We need a removable cover for the electronics on a spraying drone's centre body, 300 a year. Heights are from the arms' centre plane, radii from the vertical centre line.

Six arms leave the body at 60° spacing in sockets 44 mm square. The front lies midway between two arms, where a camera bracket 44 mm wide, of 3 mm sheet, comes out below height 22 with the camera's lead under it. Six posts with M3 threads end at height 54, at radius 126, midway between arms.

A foam gasket lies at heights 24 to 27. Its edge is at radius 154.5 between arms and 179.5 at the arms, where it is 83 mm wide. The body's lowest plate ends at height -24. Electronics and their leads reach height 62 within radius 100.

The cover must shed rain and spray, stand in the sun, and come off with a screwdriver.

ASA keeps its strength and colour in sunlight. Forming one sheet to a 2 mm wall over a single tool suits 300 large, thin covers a year; an injection mould would not pay.

The form follows the body, with six lobes over the arms and flatter bays between. Walls lean 2.6 to 3° so that the part leaves its tool, and outer edges have a 5 mm radius. The inside presses the gasket's edge by about 1 mm all round. The rim ends at height -26, below the lowest plate, so water drips off outside. The crown rises to 81 and clears the leads.

Six recesses bring flat seats down onto the posts, so the screws clamp the sheet against metal and do not bend it. After forming, a router cuts six notches 46 mm wide for the sockets and one of 48 mm for the camera bracket.

The front notch runs down to the rim so that the cover lifts off past the bracket. Under the bracket's sheet it leaves a hole 48 mm wide and 41 mm high, down to the lowest plate. Left open, it lets rain and spray driven from ahead reach the electronics, which have only their varnish. The body's designer is therefore asked for a block of closed-cell foam to fill this hole: 60 mm wide, 46 mm high and 10 mm thick, slit for the camera's lead and glued between bracket and lowest plate at radius 146 to 156. It is squeezed to 41 mm under the bracket and to 44 mm beside it, under the plate that carries the gasket. The cover's inside, at radius 153.8 to 155.7 there, then presses on the block for 6 mm on each side of the notch, so that no spray passes round its ends. The cover keeps out spray from ahead only with this block in place.

CAD program (build123d, mm):

```python
"""Canopy. An arm lies along x, and the front at HEADING. BAYS holds the arms' directions, LOBES those midway between arms."""

from functools import cache
from math import cos, radians, sin, tan
from build123d import *

ARMS = 6
ARM_PITCH = 360 / ARMS
HEADING = 210
CLEAR = {3: 3.4, 4: 4.5, 5: 5.5, 6: 6.6}
SOCKET_SIDE = 44
PLATE_T = 2
PLATE_IN = SOCKET_SIDE / 2
PLATE_OUT = PLATE_IN + PLATE_T
SPACER_R = 126
POST_H = 30
CANOPY_WALL, CANOPY_RIM, CANOPY_SHOULDER, CANOPY_TOP = 2, -26, 36, 81
CANOPY_SKIRT = CANOPY_RIM - 14
CANOPY_LOBE = [(184, CANOPY_SKIRT), (180, CANOPY_SHOULDER), (128, 65), (100, 71)]
CANOPY_BAY = [(158.5, CANOPY_SKIRT), (155, CANOPY_SHOULDER), (120, 66), (104, 74)]
CANOPY_CROWN = [(108, 60), (92, CANOPY_TOP)]
CANOPY_LOBE_W, CANOPY_DRAFT, CANOPY_EDGE = 92, 3, 5
CANOPY_SEAT_D, CANOPY_SEAT_Z = 15.2, PLATE_OUT + POST_H + CANOPY_WALL
NOTCH_TOP = 23
CANOPY_NOTCHES = [*[(ARM_PITCH * k, 180, 46) for k in range(ARMS)], (HEADING, 155, 48)]  # direction, radius, width


def polar(r, angle):
    return r * cos(radians(angle)), r * sin(radians(angle))


def shrunk(points, by):
    """A polygon with every side moved inward."""
    after = [*points[1:], points[0]]
    by *= 1 if sum(a[0] * b[1] - a[1] * b[0] for a, b in zip(points, after)) > 0 else -1
    corners = []
    for a, b, c in zip([points[-1], *points], points, after):
        u, v = (Vector(*b) - Vector(*a)).normalized(), (Vector(*c) - Vector(*b)).normalized()
        shift = Vector(-u.Y - v.Y, u.X + v.X) * (by / (1 + u.dot(v)))
        corners.append((b[0] + shift.X, b[1] + shift.Y))
    return corners


def both_sides(half):
    return [*half, *[(-x, y) for x, y in reversed(half)]]


def outline(plane, points):
    with BuildSketch(plane) as sketch:
        with BuildLine():
            Polyline(*points, close=True)
        make_face()
    return sketch.sketch


def spun(points):
    """A solid of revolution about z from (radius, height) corners."""
    with BuildPart() as part:
        revolve(outline(Plane.XZ, points), Axis.Z)
    return part.part


def rod(d, start, end):
    start, end = Vector(*start), Vector(*end)
    return Solid.make_cylinder(d / 2, (end - start).length, Plane(start, z_dir=end - start))


def frustum(d, at, height, draft):
    """A drafted boss that is d across at its free end and grows toward its root, height away along z."""
    root = d / 2 + abs(height) * tan(radians(draft))
    return Pos(*at) * spun([(0, 0), (d / 2, 0), (root, height), (0, height)])


BAYS = [ARM_PITCH * k for k in range(ARMS)]
LOBES = [a + ARM_PITCH / 2 for a in BAYS]


def hexagon_stack(profile, rotation):
    """A profile seen from three sides, an edge radius inside the canopy's outer face."""
    corners = shrunk(both_sides(profile), CANOPY_EDGE)
    with BuildPart() as stack:
        for k, angle in enumerate(BAYS[:3]):
            extrude(outline(Plane.YZ.rotated((0, 0, angle + rotation)), corners), 300, both=True, mode=Mode.INTERSECT if k else Mode.ADD)
    return stack.part


@cache
def canopy_body(inset):
    """The canopy's filled shape, so much inside its outer face; it runs on below the rim."""
    lean = (CANOPY_TOP - CANOPY_SKIRT) * tan(radians(CANOPY_DRAFT))
    lobe = shrunk(both_sides([(CANOPY_LOBE_W / 2, CANOPY_SKIRT), (CANOPY_LOBE_W / 2 - lean, CANOPY_TOP)]), CANOPY_EDGE)
    bays, lobes, crown = hexagon_stack(CANOPY_BAY, 0), hexagon_stack(CANOPY_LOBE, 30), hexagon_stack(CANOPY_CROWN, 0)
    with BuildPart() as body:
        add(bays)
        for angle in BAYS[:3]:
            extrude(outline(Plane.YZ.rotated((0, 0, angle)), lobe), 200, both=True)
        add(lobes, mode=Mode.INTERSECT)
        add(crown)
        offset(amount=CANOPY_EDGE - inset, kind=Kind.ARC)
        add([frustum(CANOPY_SEAT_D + inset, (*polar(SPACER_R, a), CANOPY_SEAT_Z - inset), 20, 11 + 2 * inset) for a in LOBES], mode=Mode.SUBTRACT)  # the sheet thins toward each seat
    return body.part


with BuildPart() as canopy:
    add(canopy_body(0))
    add(canopy_body(CANOPY_WALL), mode=Mode.SUBTRACT)
    split(bisect_by=Plane.XY.offset(CANOPY_RIM), keep=Keep.TOP)
    with BuildSketch(Plane.XY.offset(NOTCH_TOP)):
        for angle, r, width in CANOPY_NOTCHES:
            with Locations(Rot(0, 0, angle) * Pos(r, 0)):
                Rectangle(16, width)
    extrude(amount=-60, mode=Mode.SUBTRACT)
    add([rod(CLEAR[3], (*polar(SPACER_R, a), 40), (*polar(SPACER_R, a), CANOPY_TOP)) for a in LOBES], mode=Mode.SUBTRACT)

result = canopy.part
```
